- The part drives the field of a small moving-coil motor that balances the load in a 0.01 mg laboratory balance.
- It stands on the floor of a steel pot with a 28 mm bore. Heights below are from that floor.
- A steel pole disc, 20 mm across and 5 mm high, lies on top of it. The disc must lie within the height of the coil, 6.5 to 13.5 mm.
- The field between disc and pot must reach at least 0.24 T.
- The coil's former, 21.2 mm in bore, hangs round it down to 5.5 mm and may never touch.
- A brass tube, 4.96 mm across, runs up the middle and centres the parts. It holds a temperature sensor that must follow this part closely.
- Rooms at 10 to 30 °C; any drift of the field shows as a weighing error.
- 3,000 balances a year, one in each.

Drift with temperature decides the material. Samarium-cobalt loses less field per degree than neodymium, so the sensor has less to correct. It is pressed and sintered to a ring, then magnetised along its axis once it is bonded in the pot, so it is handled without pull.

The ring is 20 mm across, like the pole, which leaves 0.6 mm to the former all round. At 8 mm high it puts the pole at 8 to 13 mm, inside the coil's height.

That size gives enough field. The ring's face is 293 mm², the gap's 377 mm² and the gap is 4 mm wide. With 1.05 T material and no leakage, the gap would reach 1.05 / (377/293 + 4/8) = 0.59 T. So more than half may be lost before it falls to 0.24 T.

The 5.2 mm bore slides over the tube with 0.12 mm all round for adhesive. The material is brittle, so the ring is bonded, not clamped, and its edges have 0.3 mm chamfers against chipping.

The model, in OpenSCAD:

```openscad
// Magnet.

$fn = 96;

MAGNET_D = 20;
MAGNET_H = 8;
TUBE_D = 5;
BORE_D = TUBE_D + 0.2;
CHAMFER = 0.3;

// Ring with chamfered edges, standing on z = 0.
module ring(d, bore, h, c) {
    rotate_extrude()
        polygon([
            [bore / 2 + c, 0],
            [d / 2 - c, 0],
            [d / 2, c],
            [d / 2, h - c],
            [d / 2 - c, h],
            [bore / 2 + c, h],
            [bore / 2, h - c],
            [bore / 2, c]
        ]);
}

ring(MAGNET_D, BORE_D, MAGNET_H, CHAMFER);
```
